For pinching, a robot thumb needs a soft gripping surface on its tip, and small objects will be picked up with the very end. Datum is the tip's hinge axis, y toward the gripping side, z toward the nose.

The hard tip body gives you a flat seat at y = 3 from z = 10.5 to 23. At the hinge end a wall rises from the seat and leans 21° toward the hinge, so that it meets the gripping surface at z = 9.1. From z = 23 the body slopes off toward the back of the thumb, at 35° to the seat, so the nose is yours to shape. In the flat is a pocket from z = 10.8 to 22, 5 mm deep. It is 9.6 mm wide at the hinge end and narrows to 7.8 mm at the nose end, and its walls draw in by 2° toward the floor. At the seat's height the body widens from 12.6 mm at z = 10.5 to 14.4 mm at z = 22, and the sides should run on flush.

Pinch force is 20 N at z = 26, against rubber fingertips. Skin grease and some oil, indoors. 3,000 a year, one per hand.

Small things are picked up with the end of the thumb, so the rubber doesn't stop at the gripping face. It runs over the nose and down the slope toward the back. The surface reaches about y = 6.8, which gives nearly 4 mm of rubber over the seat. At the nose, which ends at z = 35, it is more than 7 mm deep along the thumb and can mould itself to an edge.

The sides continue the hard body's width, up to 14.4 mm, without a step to catch on.

A 20 N pinch also pushes the pad along its seat. A plug on the underside enters the pocket by 2 mm with 0.05 mm of play at each side, so it places the pad for bonding and takes part of that push. It needn't fill the pocket's depth.

Nitrile stands grease and oil. The pad is compression moulded, with a parting line that steps round the nose.

The model, in CadQuery:

```python
"""Thumb pad."""

import math
import cadquery as cq

PLUG_DEPTH = 2
THUMB_TIP_ROWS = [(-6.7, 5.85, -6.7, 6.7), (7, 5.85, -6.7, 6.7), (14, 7.2, -6.5, 6.8), (22, 7.4, -5.4, 6.9), (35, 6.8, -3.2, 6.6)]  # along, half width, back, palm
THUMB_TIP_FULL, THUMB_SEAT, THUMB_POCKET = (3.4, 3.4), (3, 10.5, 23, 55), (9.6, 10.8, 22, -2)


def polar(r, angle, centre=(0, 0)):
    return (centre[0] + r * math.cos(math.radians(angle)), centre[1] + r * math.sin(math.radians(angle)))


def cross_section(z, half, back, palm, n, slope):
    """The outline across Z at z, as full as n (palm, back). Both halves lean in from y = 0 by slope."""
    edges = []
    for high, power in zip((palm, back), n):
        lean = min(slope * abs(high), 0.6 * half)
        turns = [k * math.pi / 400 for k in range(401)]
        rise = [abs(math.sin(t)) ** (2 / power) if 0 < k < 400 else 0 for k, t in enumerate(turns)]
        fine = [cq.Vector((half - lean * r) * math.copysign(abs(math.cos(t)) ** (2 / power), math.cos(t)), high * r, z) for t, r in zip(turns, rise)]
        run = [0]
        for a, b in zip(fine, fine[1:]):
            run.append(run[-1] + (b - a).Length)
        points = [fine[0]]
        for k in range(1, 12):
            s = run[-1] * k / 12
            i = sum(r <= s for r in run) - 1
            points.append(fine[i] + (fine[i + 1] - fine[i]) * ((s - run[i]) / (run[i + 1] - run[i])))
        points.append(fine[-1])
        ways = [cq.Vector(-lean, way * high, 0).normalized() * (run[-1] / 12) for way in (1, -1)]
        edges.append(cq.Edge.makeSpline(points, tangents=ways, parameters=list(range(13)), scale=False))
    return cq.Wire.assembleEdges(edges)


def rounded(row, depth, how):
    """Rows that close an end over depth: a "dome", or a barrel about "y"."""
    z, half, back, palm = row
    out = []
    for f in (0.12, 0.2, 0.3, 0.4, 0.5, 0.6, 0.7, 0.8, 0.87, 0.93, 0.97, 0.99, 1)[:9 if how == "dome" else 13]:
        out.append((z + depth * (1 - math.sqrt(1 - f * f)), half * (f if how == "dome" else 1), back * f, palm * f))
    return out


def even(rows, count):
    """Rows at even steps, on curves that pass through the given ones and never overshoot them."""
    steps = [math.hypot(b[0] - a[0], max(abs(v - u) for u, v in zip(a[1:], b[1:]))) for a, b in zip(rows, rows[1:])]
    rates = [[(v - u) / h for u, v in zip(a, b)] for a, b, h in zip(rows, rows[1:], steps)]
    slopes = [rates[0], *([2 * p * q / (p + q) if p * q > 0 else 0 for p, q in zip(a, b)] for a, b in zip(rates, rates[1:])), rates[-1]]
    out = []
    for i in range(count):
        s, k = i * sum(steps) / (count - 1), 0
        while k < len(steps) - 1 and s > steps[k]:
            s, k = s - steps[k], k + 1
        t, h = s / steps[k], steps[k]
        out.append([(1 + 2 * t) * (1 - t) ** 2 * a + t * (1 - t) ** 2 * h * p + t * t * (3 - 2 * t) * b + t * t * (t - 1) * h * q
                    for a, b, p, q in zip(rows[k], rows[k + 1], slopes[k], slopes[k + 1])])
    return out


def limb(rows, full, start, end, count):
    """A smooth, drafted, symmetric body along z from rows (z, half width, back, palm).
    start, end: (depth, how) close the ends."""
    rows = rounded(rows[0], start[0], start[1]) + rows[1:-1] + rounded(rows[-1], -end[0], end[1])[::-1]
    rows = even(rows, count)
    around = [(rows[max(k - 1, 0)], rows[min(k + 1, count - 1)]) for k in range(count)]
    steep = [min(math.hypot(1, (b[1] - a[1]) / (b[0] - a[0])), 4) for a, b in around]
    sections = [cross_section(*r, full, math.tan(math.radians(1.5)) * s) for r, s in zip(rows, steep)]
    return cq.Workplane(obj=cq.Solid.makeLoft(sections))


def pad_zone(y, z, knee, angle):
    """All that is rubber: the palm side of a tip, and its nose."""
    outline = [(y, z), (y + 8, z - 3), (y + 8, 50), polar(20, 180 - angle, (y, knee)), (y, knee)]
    return cq.Workplane("YZ").polyline(outline).close().extrude(10, both=True)


def pad_plug(pocket, y, start, play, depth):
    """The pad's plug, which fills the top of the coring under it."""
    width, _, end, _ = pocket
    half, first, last = width / 2 - play, start + play, end - play
    plan = (
        cq.Sketch()
        .polygon([(-half, first), (half, first), (half - 0.9, last), (0.9 - half, last), (-half, first)])
        .vertices("<Y").fillet(1.5)
        .reset()
        .vertices(">Y").fillet(2.2)
        .reset()
    )
    return cq.Workplane("XZ", origin=(0, y, 0)).placeSketch(plan).extrude(depth, taper=2)


def rubber_pad(whole, seat, pocket):
    plug = pad_plug(pocket, seat[0], max(seat[1], pocket[1]) + 0.2, 0.05, PLUG_DEPTH)
    return whole.intersect(pad_zone(*seat)).union(plug)


def thumb_tip_body():
    return limb(THUMB_TIP_ROWS, THUMB_TIP_FULL, start=(-THUMB_TIP_ROWS[0][0], "y"), end=(8.5, "dome"), count=34)


def make_thumb_pad():
    return rubber_pad(thumb_tip_body(), THUMB_SEAT, THUMB_POCKET)


result = make_thumb_pad()
```
